A small roller on a mower's wheel has a soft TPU tread, moulded round a stiff centre. That centre is this part. Datum: the roller's middle, on its axis.

- Pin: steel, 5 mm across and 50 long, grooved lengthwise at its middle. It must turn with the roller without slipping. Its ends turn in blind holes in the holders at each side, whose bottoms lie 25.4 mm from the datum.
- Tread: up to 30 mm across and 37 mm long, bonded all along this part. Melted TPU flows round it at about 200 °C.
- The holders' faces are slightly coned: they stand 19.3 mm to each side at the axis, and 19.6 at their rim, 14 mm across. The roller may touch them when pushed sideways, but the soft tread must not rub there.
- Load: 206 N at the middle of the tread, in short blows.
- Wet, gritty, outdoors.
- The mower needs 36, so 2,160,000 a year: every gram and second counts.

With over two million a year, I want a plain tube that drops out of a many-cavity mould. PA6 melts near 220 °C, so it keeps its shape while the TPU is moulded on.

The outside is 14.4 mm at the middle and 14 toward the ends, which is the draft for a mould parted at the middle. The bore comes from two core pins that meet there. Only its middle 10 mm grips the steel pin, at 4.94 mm, a press of 0.06 on the plain pin and more on its raised grooves. Beyond that it opens to 7.4 mm and more. The pin then slides in easily from either end, and the wall there stays near 3 mm and doesn't sink.

The tube is 37.8 mm long, 0.4 longer than the tread at each end. When the roller is pushed sideways, the steel pin's end meets the bottom of its hole first, so 25.4 - 25 = 0.4 mm of play is left on each side. If the pin sits off centre or wears into the bottom, the tube's end meets the holder after 0.57 mm, at the edge of its bore, 7.8 mm across, where the coned face stands 19.47 mm out. So hard nylon, not soft TPU, rubs there.

The model, in FreeCAD:

```python
"""Roller core."""

import FreeCAD as App
import Part
from FreeCAD import Vector

ROLLER_HALF = 18.5


def profile(corners):
    """A half section (r, z) to revolve about z."""
    points = [Vector(r, 0, z) for r, z in corners]
    return Part.Face(Part.makePolygon(points + points[:1]))


def roller_core_section():
    return [(7.2, 0), (7, ROLLER_HALF), (6.9, ROLLER_HALF + 0.4)]


half = roller_core_section()
core = profile([*half, (3.9, half[-1][1]), (3.7, 6), (2.47, 5), (2.47, -5), (3.7, -6), (3.9, -half[-1][1]), *((r, -z) for r, z in half[:0:-1])]).revolve(Vector(0, 0, 0), Vector(0, 0, 1), 360)

result = core
Part.show(result)
```
